The rear edge of an armchair's arm needs a soft, rounded corner under its cloth. The arm's frame is 34 mm thick there and its straight rear edge is 290 mm long; the finished arm should end level with the chair's back, 23 mm behind that edge, and a side pad 20 mm thick covers the frame's outer face up to 27 mm ahead of it. People brush against this corner and lift the chair by it, indoors, and 4,000 pieces are needed a year.

The piece has to cushion a frame corner and carry on the surface of the side pad without a step. Slab foam of 23 kg/m3 does this, and one profile along the whole length lets it be contour-cut without a mould.

The profile is L-shaped: 23 mm of foam behind the frame's edge, and a 20 mm limb that hooks round onto its outer face and meets the side pad. The outer corner has a radius of 50 mm, nearly the full 54 mm thickness, so the cloth turns in one sweep. Over the frame's corner, the thinnest place, almost 10 mm of foam is left.

At 270 mm long it stays within the frame's edge. It is glued on.

The part in CadQuery (millimetres):

```python
"""Arm rear roll. x = 0 is the finished arm's rear, 23 mm behind the frame's edge; y = 0 is level with the frame's inner face."""

import cadquery as cq

TIMBER = 25
ARM_T = 54
ARM_REAR_R = 50
ARM_INSET = 23
PANEL_T = 9
ARM_ROLL_L = 270


def rear_roll_profile():
    return (
        cq.Workplane("XY")
        .moveTo(-ARM_INSET, 0)
        .lineTo(0, 0)
        .lineTo(0, ARM_T - ARM_REAR_R)
        .tangentArcPoint((-ARM_REAR_R, ARM_T), relative=False)
        .lineTo(-ARM_REAR_R, TIMBER + PANEL_T)
        .lineTo(-ARM_INSET, TIMBER + PANEL_T)
        .close()
    )


profile = rear_roll_profile()
length = ARM_ROLL_L

result = profile.extrude(length)
```
